- Sets how firmly a robot's forearm hub grips the inner ring of its main bearing.
- Datum: the forearm's roll axis.
- Sits between the end of a steel sleeve and the floor of a 90 mm recess in the aluminium hub. The faces are nominally 1 mm apart.
- The bearing must be nipped by about 0.02 mm; sleeve, bearing and hub each vary by more than that.
- Sixteen M4 screws pass through on a 70 mm circle, evenly spaced.
- A 32 mm hole in the sleeve must stay open for cables.
- Carries the screws' clamping force and up to 98 N m by friction.
- Enclosed and greasy; one per robot, 600 a year.

A nip of 0.02 mm can't be reached by holding three parts to ordinary tolerances. It is cheaper to measure them and make this one piece to suit. A stack of foils would give steps and a springy joint, so I use a single steel disc. It is cut by laser from DC01 sheet that is thicker than needed, then ground to the measured size, about 1 mm.

The disc is 89 mm across, which drops into the 90 mm recess. Its 32 mm hole matches the sleeve's. It covers the whole face, so the clamping force goes straight through under every screw. At 98 N m each of the sixteen screws has only 98 / 0.035 / 16 = 175 N to hold by friction. The holes are 4.5 mm. It stays unplated, since a coating would change the ground thickness.

The model, in CadQuery:

```python
"""Hub shim."""

import math
import cadquery as cq

CLEAR_DRILL = {3: 3.4, 4: 4.5, 5: 5.5, 6: 6.6, 8: 9, 10: 11, 12: 13.5}


def polar(radius, angle):
    return radius * math.cos(math.radians(angle)), radius * math.sin(math.radians(angle))


def ring(d, count):
    """A bolt circle that straddles the x axis."""
    return tuple(polar(d / 2, (k + 0.5) * 360 / count) for k in range(count))


SW25_OUTPUT_CIRCLE, SW25_OUTPUT_COUNT = 70, 16  # size 25, hollow shaft, no output bearing of its own, J4
SW_OUTPUT_SCREW = 4
J4_BEARING = (90, 115, 13)
SLEEVE_HOLE = 32
HUB_SHIM_T, HUB_SHIM_D = 1, J4_BEARING[0] - 1  # the shim between sleeve and hub is ground to the measured parts, so that the hub nips the bearing's inner ring

result = (
    cq.Workplane("XY")
    .circle(HUB_SHIM_D / 2)
    .circle(SLEEVE_HOLE / 2)
    .pushPoints(ring(SW25_OUTPUT_CIRCLE, SW25_OUTPUT_COUNT))
    .circle(CLEAR_DRILL[SW_OUTPUT_SCREW] / 2)
    .extrude(HUB_SHIM_T)
)
```
